In a spring-closed holding brake this plate is pulled 0.2 mm onto an electromagnet, and is otherwise pressed on a friction disc. From the magnet's face, z = 0, the released disc lies at z = 4.7 and rubs between diameters 42 and 51. The magnet is 70 mm across, with a ring-shaped coil pocket from 35 to 50 mm. On a 30 mm radius stand six springs of 53 N, at 0° and every 60°; three fixed 7 mm pillars at 90°, 210° and 330°, which take the plate's torque of 2.6 N m; and three screw heads, 7 mm across and 4 high, at 30°, 150° and 270°. A toothed hub 24 mm across turns in the middle. Leads pass outside a radius of 35.5 mm. The brake works dry, and 20,000 are needed a year.

The plate closes the magnet's circuit, so it is soft steel, S235, and as thick as the space allows: 4.7 mm less 0.2 mm of travel gives 4.5 mm. At the coil pocket's inner edge that is π × 35 × 4.5 = 495 mm² of section, more than the 451 mm² of inner pole that faces the plate.

It is 70 mm across, as the magnet is, and its bore of 25.5 mm clears the hub by 0.75 mm. Three open notches, 8.5 mm wide, pass the screw heads, and can be punched with the outline.

The pillars guide the plate in holes of 7.14 mm. Each takes 2.6 N m / (3 × 30 mm) = 29 N. The holes are drilled and reamed in a jig, since only 1.4 mm of metal remains to the rim. Their play lets the plate slide freely, but also lets it turn by about 0.3°. Both faces are ground, because the thickness sets the gap.

The part in build123d (millimetres):

```python
"""Armature."""

import math
from build123d import *

BRAKE_D = 70
BRAKE_R = 30  # circle of screws, spacers and springs
MOUNT_ANGLES = (30, 150, 270)
SPACER_ANGLES = (90, 210, 330)
ARMATURE_T = 4.5
PLATE_BORE = 25.5
HEAD_NOTCH_W = 8.5
GUIDE_D = 7.14


def polar(radius, angle):
    return radius * math.cos(math.radians(angle)), radius * math.sin(math.radians(angle))


def level(z):
    return Plane.XY.offset(z)


def discs(places, diameter, z):
    with BuildSketch(level(z)) as flat:
        with Locations(*places):
            Circle(diameter / 2)
    return flat.sketch


SPACER_PLACES = [polar(BRAKE_R, angle) for angle in SPACER_ANGLES]


def notch(angle, centre, width):
    """A round-ended slot from radius centre out through the brake's rim: its two ends and its width."""
    return polar(centre, angle), polar(BRAKE_D / 2 + width, angle), width


PLATE_NOTCHES = [notch(angle, BRAKE_R, HEAD_NOTCH_W) for angle in MOUNT_ANGLES]


def brake_outline(bore, notches):
    with BuildSketch() as flat:
        Circle(BRAKE_D / 2)
        Circle(bore / 2, mode=Mode.SUBTRACT)
        for start, end, width in notches:
            SlotCenterPoint((Vector(start) + Vector(end)) / 2, end, width, mode=Mode.SUBTRACT)
    return flat.sketch


with BuildPart() as armature:
    extrude(brake_outline(PLATE_BORE, PLATE_NOTCHES), amount=ARMATURE_T)
    extrude(discs(SPACER_PLACES, GUIDE_D, 0), amount=ARMATURE_T, mode=Mode.SUBTRACT)

result = armature.part
```
